What it does: keeps a plain pivot pin from drifting out sideways. One sits on each end of three pins behind the mast of a lifting arm.

- Two pins are 24.95 mm thick in 25 mm holes. Their ends stand 0.2 mm proud of the steel lugs on each side.
- The third is 31.75 mm thick in 32 mm holes, with ends 0.8 mm proud. It turns as the arm lifts.
- All pins are tapped M8 in the middle of each end.
- The smallest lug has a rounded end of 28 mm radius about the pin.
- The pins' working load is all radial; along the pin there is only side drift.
- Splashes of coolant. One part should serve all three pins.
- 360 a year.

Since the cap only has to stop drift, a plain disc with one M8 screw does it. The larger pin sets the diameter: 38 mm overlaps its 32 mm hole by 3 mm all round, and the 25 mm holes by 6.5. It also stays well inside the lugs' 28 mm radius, so one size fits all six places.

The pins stand proud of the lugs, so the cap tightens against the pin's end and leaves the joint free to turn. For that its back must be flat, and it is faced after parting off.

I turn it from S235 bar, 6 mm thick, with a 9 mm hole for the screw. The outer edge has a 1.5 mm chamfer.

The part in CadQuery (millimetres):

```python
"""Pin cap."""

import cadquery as cq

CLEAR = {4: 4.5, 5: 5.5, 6: 6.6, 8: 9, 10: 11, 12: 13.5, 14: 15.5, 16: 18}
CAP_D = 38
CAP_H = 6


def make_pin_cap():
    return (
        cq.Workplane("XY")
        .circle(CAP_D / 2)
        .extrude(CAP_H)
        .faces(">Z")
        .edges()
        .chamfer(1.5)
        .faces(">Z")
        .workplane()
        .hole(CLEAR[8])
    )


result = make_pin_cap()
```
